The shoulders of a serving robot are bolted to its mast, a square steel tube 40 × 40 mm with 2 mm walls. Two M8 bolts pass right through, from the front face to the back face.

Needed for each bolt: something inside the tube that takes the clamping force.

- Datum: the mast's front face; the back face is 40 mm behind it.
- Holes in the mast: 14 mm, through both walls in line with each bolt.
- Clamping force: up to 15 kN.
- The bolt must slide through freely, also after the mast has been coated.
- It must stay in place when the bolt is drawn.
- Indoor use.
- Two in each robot, 600 a year.

Tightening an M8 bolt across a hollow tube pulls its 2 mm walls together, and the joint never becomes tight. A sleeve from face to face carries the force past them.

I saw it from precision steel tube, 14 mm outside and 9 mm inside, and 40 mm long, so its ends are flush with both faces of the mast. The bore gives the bolt 1 mm of play, which leaves room for coating. The ring's area is π/4 × (14² − 9²) = 90 mm², and 15,000/90 = 167 N/mm² stays under the 235 N/mm² yield of S235.

Mild steel also welds to the mast. The sleeve is welded in, so it can't drop inside when the bolt comes out, and it is powder-coated together with the mast. Sawing to length is all the shaping it needs before welding. The welds round its ends are then ground flush with the mast, before coating, so that the shoulders and the nut seat flat.

CAD program (FreeCAD, mm):

```python
"""Mast sleeve. Welded into the mast, so that the shoulder bolts don't crush it."""

import FreeCAD as App
import Part
from FreeCAD import Vector

CLEAR = {3: 3.4, 4: 4.5, 5: 5.5, 6: 6.6, 8: 9}  # clearance holes, ISO 273 medium
MAST = 40
SLEEVE_D = 14

bore = CLEAR[8]
outside = SLEEVE_D
height = MAST

result = Part.makeCylinder(outside / 2, height).cut(Part.makeCylinder(bore / 2, height))
Part.show(result)
```
